In the nose of a delivery robot a navigation computer and a mobile router stand on edge, ahead of the battery. They need a support between two frame tubes. Datum: the robot's centre plane (x = 0), the drive axle (y = 0, forward positive) and the tubes' top faces.

- Tubes: 20 mm wide, centred at x = ±140, with M4 threaded inserts at y = -18 and 20.
- Computer: 0.8 kg, base 130 x 58 mm centred at (60, -1), four M4 holes underneath on 100 x 34 mm.
- Router: 0.2 kg, base 84 x 30 mm centred at (-70, -1), two M4 holes 60 mm apart along x.
- The battery lifts straight up past y = -35, and the face plate stands at y = 58.
- Kerb jolts; damp air. We build 20 robots a year.

One kilogram over a 280 mm span needs stiffness more than strength. A flat plate does it, with no bends: 3 mm aluminium 5052-H32, cut by laser with all its holes in one go.

It is 300 mm long, flush with the outer sides of both tubes, and reaches from y = -30 to 32. The rear edge leaves the battery 5 mm to pass, and the width just covers the computer's 58 mm base.

With 10 N at mid span the plate sags about 0.5 mm. In 2 mm sheet it would be 1.6 mm, and a jolt multiplies that.

All ten holes are 4.5 mm for M4: four to the tubes, four under the computer, two under the router. The units are screwed on from below at the bench, where their heads lie between the tubes. The loaded shelf then goes in and takes its four screws from above. The corners are rounded to 5 mm for hands and cables.

The part in OpenSCAD (millimetres):

```openscad
// Computer shelf.

$fn = 96;

SIDES = [1, -1];  // right, left
CLEAR_4 = 4.5;  // clearance hole
TUBE = 20;
HALF = TUBE / 2;
RAIL_X = 140;
SHELF_SCREW_YS = [-18, 20];
THICK_SHEET = 3;
SHELF_REAR = -30;
SHELF_FRONT = 32;
COMPUTER_AT = [60, -1];
COMPUTER_HOLES = [for (sx = SIDES, sy = SIDES) [sx * 50, sy * 17]];
ROUTER_AT = [-70, -1];
ROUTER_HOLES = [for (s = SIDES) [s * 30, 0]];
eps = 0.01;

// Cylinders along z.
module rod(d, z0, z1, at = [[0, 0]]) {
    for (p = at)
        translate([p[0], p[1], z0])
            cylinder(d = d, h = z1 - z0);
}

module rounded(x0, x1, y0, y1, radius) {
    translate([x0 + radius, y0 + radius])
        offset(r = radius)
            square([x1 - x0 - 2 * radius, y1 - y0 - 2 * radius]);
}

function shifted(points, by) = [for (p = points) p + by];

SHELF_SCREWS = [for (s = SIDES, y = SHELF_SCREW_YS) [s * RAIL_X, y]];
SHELF_UNIT_SCREWS = concat(shifted(COMPUTER_HOLES, COMPUTER_AT), shifted(ROUTER_HOLES, ROUTER_AT));

module shelf() {
    difference() {
        linear_extrude(THICK_SHEET)
            rounded(-RAIL_X - HALF, RAIL_X + HALF, SHELF_REAR, SHELF_FRONT, 5);
        rod(CLEAR_4, -eps, THICK_SHEET + eps, concat(SHELF_SCREWS, SHELF_UNIT_SCREWS));
    }
}

shelf();
```
